Motors leave our works with an open M40 power connector, and until the machine is wired something has to keep dust and swarf out of it. The connector is a round metal thread, 40 mm outside, that stands 22 mm above a flat-topped box. The cover should go on with a push, stay on in transit, and come off by hand, with gloves on and without a tool. There is free room above and around it. We ship 4,000 motors a year.

A soft cap can grip the thread by stretching, so nobody has to screw it on. It is moulded in TPE in one piece. The bore narrows from 39.6 mm near the mouth to 39.2 mm at the top, so it tightens as it is pushed down, and the mouth flares to 41.2 mm to find the thread.

The bore is 18 mm deep, which leaves about 4 mm of the thread bare above the box. The wall is 2.5 to 3 mm thick, and the top is a shallow dome.

A 49 mm rim at the top gives fingers an edge. On one side a 10 mm round tab stands out from it, raised by 3.5 mm, so a gloved hand can peel the cap off. The tab is hollow underneath, which keeps it from being a thick lump that would sink as it cools. The mould parts under the rim.

CAD program (FreeCAD, mm):

```python
"""Connector cap. Push-on dust cap with a rim and a pull tab; z = 0 is its mouth. The bore narrows onto the connector's thread."""

import math

import FreeCAD as App
import Part
from FreeCAD import Vector

M40_D = 40
CAP_D, CAP_H, CAP_RIM_D, CAP_TOP, CAP_DOME, CAP_TAB_W, CAP_BEAD = 45, 18, 49, 1.8, 2.5, 10, 3.5
CAP_GRIP = 0.3


def dome_point(half_width, z):
    """A point midway along the dome that rises CAP_DOME above z."""
    radius = (half_width**2 + CAP_DOME**2) / (2 * CAP_DOME)
    x = half_width / 2
    return Vector(x, 0, z + CAP_DOME - radius + math.sqrt(radius**2 - x**2))


def fillet_top(shape, z, radius):
    """Round the edge of a cone's top face at height z."""
    return shape.makeFillet(radius, [e for e in shape.Edges if abs(e.CenterOfMass.z - z) < 0.01])


def cap_tab_hollow():
    hollow = Part.makeCone(2.6, 2.2, CAP_BEAD, Vector(0, -CAP_RIM_D / 2 - 1.5, CAP_H))
    return fillet_top(hollow, CAP_H + CAP_BEAD, 0.8)


mouth, top, rim = M40_D / 2, CAP_H + CAP_TOP, CAP_RIM_D / 2

points = [
    (mouth - 2, CAP_H),
    (mouth - CAP_GRIP - 0.1, CAP_H),
    (mouth - CAP_GRIP + 0.1, 0.9),
    (mouth + 0.6, 0),
    (CAP_D / 2 - 0.6, 0),
    (CAP_D / 2 - 0.2, 0.6),
    (CAP_D / 2 + 0.1, CAP_H),
    (rim, CAP_H),
    (rim - 0.1, top),
    (mouth - 1, top),
]
points = [Vector(x, 0, z) for x, z in points]
dome_out, dome_in = Vector(0, 0, top + CAP_DOME), Vector(0, 0, CAP_H + CAP_DOME)
wall = Part.Wire(
    Part.makePolygon(points).Edges
    + [
        Part.Arc(points[-1], dome_point(mouth - 1, top), dome_out).toShape(),
        Part.LineSegment(dome_out, dome_in).toShape(),
        Part.Arc(dome_in, dome_point(mouth - 2, CAP_H), points[0]).toShape(),
    ]
)
cap = Part.Face(wall).revolve(Vector(0, 0, 0), Vector(0, 0, 1), 360)
# a full circle has a single vertex, on the profile
corners = [
    e
    for e in cap.Edges
    if len(e.Vertexes) == 1
    and abs(e.Vertexes[0].Z - CAP_H) < 0.01
    and mouth - 1 < e.Vertexes[0].X < rim - 1
]
cap = cap.makeFillet(0.6, corners)

tab_h = CAP_TOP + CAP_BEAD
tab = Part.makeCone(
    CAP_TAB_W / 2,
    CAP_TAB_W / 2 - tab_h * math.tan(math.radians(8)),
    tab_h,
    Vector(0, -rim - 1.5, CAP_H),
)
tab = fillet_top(tab, CAP_H + tab_h, 1.5)

cap = cap.fuse(tab).removeSplitter()
cap = cap.cut(cap_tab_hollow())

result = cap
Part.show(result)
```
